This piece carries the filter of a laboratory vacuum holder and leads the filtrate through a tap to a stem. Heights are from its flange's top face, on the vertical axis.

- Filter support: 50.2 mm across, top at +2.5, rim 2.5 thick. Its 44.4 mm boss reaches 1.125 below the rim and carries a 1.5 mm O-ring, to be squeezed 17%.
- Discs of 47 and 50 mm lie on the support. Forceps must reach them, and fingers the support.
- Funnel: a 54.4 mm recess, roof at +4.8, centres on this piece. A lip of 57.4 mm bore hangs to -2.8.
- Clamp fork: pushes up at -12 with 44 N. Its opening is 40 mm wide.
- Tap plug: horizontal at -52, taper 1:6, 10 mm across at the vertical axis and narrower behind it. A 12 mm spring cup bears on a flat 7 mm behind that axis.
- Stem: 10 by 1 mm tube, top end at -78.
- 71 kPa vacuum, water, ethanol, steam at 121 °C.
- 2,000 a year.

The sample runs through this piece, so I turn it whole from 316 bar and leave no joint between seat and tap.

The flange is 57 mm, which clears the funnel's lip by 0.2 mm a side. A 54 mm collar, 4 mm high, centres the recess and stays 0.8 mm under its roof. The disc seat is 50.4 mm. Its floor lies at -1.245, which leaves the O-ring 83% of its cord. Two opposite gaps, 14 mm wide and 3.5 mm deep, let in forceps and bare the support's edge.

Below the floor a 118° cone narrows from 41 mm to a 5 mm passage, so the seat drains. Under the flange a 39 mm step passes the fork with 0.5 mm a side.

The tap body is 18 mm across, with 4 mm of metal beside the taper at mid-length. The taper is ground and lapped. Behind it a milled flat, 12.6 mm high, takes the cup. A 4 mm stub of the tube's own section makes the stem a plain butt weld.

CAD program (FreeCAD, mm):

```python
"""Base."""

import FreeCAD as App
import Part
from FreeCAD import Vector
from math import radians, tan

TAP_Z, FACE_Z = 128, 180  # heights above the stem's tip: the plug's axis, the face of the base's flange
LEAD_IN = 0.5
FLANGE_D, FLANGE_H, FLANGE_EDGE = 57, 12, 0.5
STEP_D, STEP_H, CONE_H = 39, 5, 9
BODY_D, BASE_H, BODY_EDGE = 18, 74, 2
COLLAR_D, COLLAR_H = 54, 4  # centres the funnel
SEAT_D, DISC_Z = 50.4, 2.5  # seat for a 50 mm filter disc; one of 47 covers the support's porous middle, 40 mm across, wherever it lies in the seat
GAP_W, GAP_H = 14, 3.5  # two gaps in the collar, for forceps at the disc and fingers at the support
DRAIN_D, DRILL_POINT, PASSAGE_D = 41, 118, 5
STUB_H, STUB_BORE_H = 4, 5  # the stem is butt welded to a stub of its own section
SLOT_Y, SLOT_W = 7, 12.6  # a flat seat for the spring cup behind the tap
STEM_D = 10
STEM_WALL = 1
SUPPORT_T = 2.5
CORD = 1.5
SQUEEZE = 0.17
PLUG_D = 10
TAPER = 1 / 6
FLOOR_Z = DISC_Z - SUPPORT_T - CORD * (1 - SQUEEZE)
STEM_BORE = STEM_D - 2 * STEM_WALL


def turned(*corners):
    """A body of revolution about z, through corners (radius, z)."""
    points = [Vector(r, 0, z) for r, z in corners]
    half = Part.Face(Part.makePolygon(points + points[:1]))
    return half.revolve(Vector(0, 0, 0), Vector(0, 0, 1), 360)


def plug_radius(along):
    return (PLUG_D + TAPER * along) / 2


def point_depth(d, to):
    """How far a drill's cone runs while it narrows from d."""
    return (d - to) / 2 / tan(radians(DRILL_POINT / 2))


def base_outside():
    r, step = FLANGE_D / 2, -FLANGE_H - STEP_H
    return [(STEM_D / 2, -BASE_H - STUB_H), (STEM_D / 2, -BASE_H), (BODY_D / 2 - BODY_EDGE, -BASE_H), (BODY_D / 2, BODY_EDGE - BASE_H), (BODY_D / 2, step - CONE_H),
            (STEP_D / 2, step), (STEP_D / 2, -FLANGE_H), (r - FLANGE_EDGE, -FLANGE_H), (r, FLANGE_EDGE - FLANGE_H), (r, -FLANGE_EDGE), (r - FLANGE_EDGE, 0)]


def base_collar():
    return [(COLLAR_D / 2, 0), (COLLAR_D / 2, COLLAR_H - LEAD_IN), (COLLAR_D / 2 - LEAD_IN, COLLAR_H)]


def base_inside():
    return [(SEAT_D / 2 + LEAD_IN, COLLAR_H), (SEAT_D / 2, COLLAR_H - LEAD_IN), (SEAT_D / 2, FLOOR_Z), (DRAIN_D / 2, FLOOR_Z), (PASSAGE_D / 2, FLOOR_Z - point_depth(DRAIN_D, PASSAGE_D))]


def gap_cutter():
    """A slot with round ends, along y through both sides of the collar."""
    x, y = GAP_W / 2 - GAP_H, -COLLAR_D
    low, high = COLLAR_H - GAP_H, COLLAR_H + GAP_H
    a, b, c, d = Vector(-x, y, low), Vector(x, y, low), Vector(x, y, high), Vector(-x, y, high)
    wire = Part.Wire([
        Part.LineSegment(a, b).toShape(),
        Part.Arc(b, Vector(GAP_W / 2, y, COLLAR_H), c).toShape(),
        Part.LineSegment(c, d).toShape(),
        Part.Arc(d, Vector(-GAP_W / 2, y, COLLAR_H), a).toShape(),
    ])
    return Part.Face(wire).extrude(Vector(0, 2 * COLLAR_D, 0))


end = -BASE_H - STUB_H
outlet = [(PASSAGE_D / 2, end + STUB_BORE_H + point_depth(STEM_BORE, PASSAGE_D)), (STEM_BORE / 2, end + STUB_BORE_H), (STEM_BORE / 2, end)]
body = turned(*base_outside(), *base_collar(), *base_inside(), *outlet)
plug = Part.makeCone(plug_radius(-BODY_D), plug_radius(BODY_D), 2 * BODY_D, Vector(0, BODY_D, TAP_Z - FACE_Z), Vector(0, -1, 0))
slot = Part.makeBox(BODY_D, BODY_D, SLOT_W, Vector(-BODY_D / 2, SLOT_Y, TAP_Z - FACE_Z - SLOT_W / 2))
base = body.cut(gap_cutter()).cut(plug).cut(slot)

result = base.removeSplitter()
Part.show(result)
```
